A generator's magnets sit on this drum, which also closes their magnetic circuit. 300 a year. Lengths are from its middle.

- 24 poles of magnets, 8 mm thick on a 0.15 mm glue line, cover 140 mm of length. Each pole sends 2.9 mWb, steady, through the drum to its neighbours.
- An insulating ring, 8 mm long, sits at each end of the magnets.
- A 0.6 mm wrap goes over them. The stator's bore is 260 mm; at least 1 mm of running gap must remain.
- The drum is carried by a steel disc, 221.2 mm across and 15.88 thick, at its middle, joined for good and entering from the rear.
- A bearing cap 191 mm across reaches 6 mm into the front end.
- 340 N m, briefly 1,100; up to 1,100 rpm; 160 °C.

The flux in the drum is steady, so solid steel will do and laminations would gain nothing. S355 tube welds readily to the disc and needs little boring.

The outside follows from the gap: 260 mm less twice 1.05 gap, 0.6 wrap, 8 magnet and 0.15 glue gives 240.4. It is turned to that size only after welding and stress relief, because weld distortion would eat into a gap of 1 mm. The length is 156 mm, magnets plus two rings.

The bore is 222 mm from the rear and 218 in front, which leaves walls of 9.2 and 11.2 mm. Half a pole's flux, 1.45 mWb, through 9.2 x 140 mm is 1.1 T, well short of saturation. The step between the bores lies 7.9 mm in front of the middle. The disc is pushed against it from the rear, and so sits at the middle of the length without a jig. The bearing cap clears the front bore by 13.5 mm.

The part in build123d (millimetres):

```python
"""Rotor rim."""

from build123d import *

LEAD_IN = 1
BROKEN = 0.5
CORE_LENGTH = 140
END_RING = 8
RIM_D, RIM_BORE, RIM_LENGTH = 240.4, 222, CORE_LENGTH + 2 * END_RING
WEB_SHEET = 15.88
WEB_STOP = 2


def half_section(points):
    """The outline of a round piece: (r, z), or (r, z, radius) at a rounded corner."""
    with BuildSketch(Plane.XZ) as outline:
        with BuildLine():
            Polyline(*[corner[:2] for corner in points], close=True)
        make_face()
        for r, z, radius in [corner for corner in points if len(corner) == 3]:
            fillet(outline.vertices().sort_by_distance((r, z))[0], radius)
    return outline.sketch


def rim_bores():
    """(r, z) of the rear bore, which ends at the web's stop, and of the front one, each from its mouth."""
    bore, stop, end = RIM_BORE / 2, RIM_BORE / 2 - WEB_STOP, RIM_LENGTH / 2
    return ([(bore + LEAD_IN, -end), (bore, LEAD_IN - end), (bore, WEB_SHEET / 2)],
            [(stop + LEAD_IN, end), (stop, end - LEAD_IN), (stop, WEB_SHEET / 2)])


rear, front = rim_bores()
with BuildPart() as rim:
    revolve(half_section([*rear, *front[::-1], (RIM_D / 2, RIM_LENGTH / 2), (RIM_D / 2, -RIM_LENGTH / 2)]), Axis.Z)
    chamfer(rim.edges().filter_by(GeomType.CIRCLE).group_by(SortBy.RADIUS)[-1], BROKEN)

result = rim.part
```
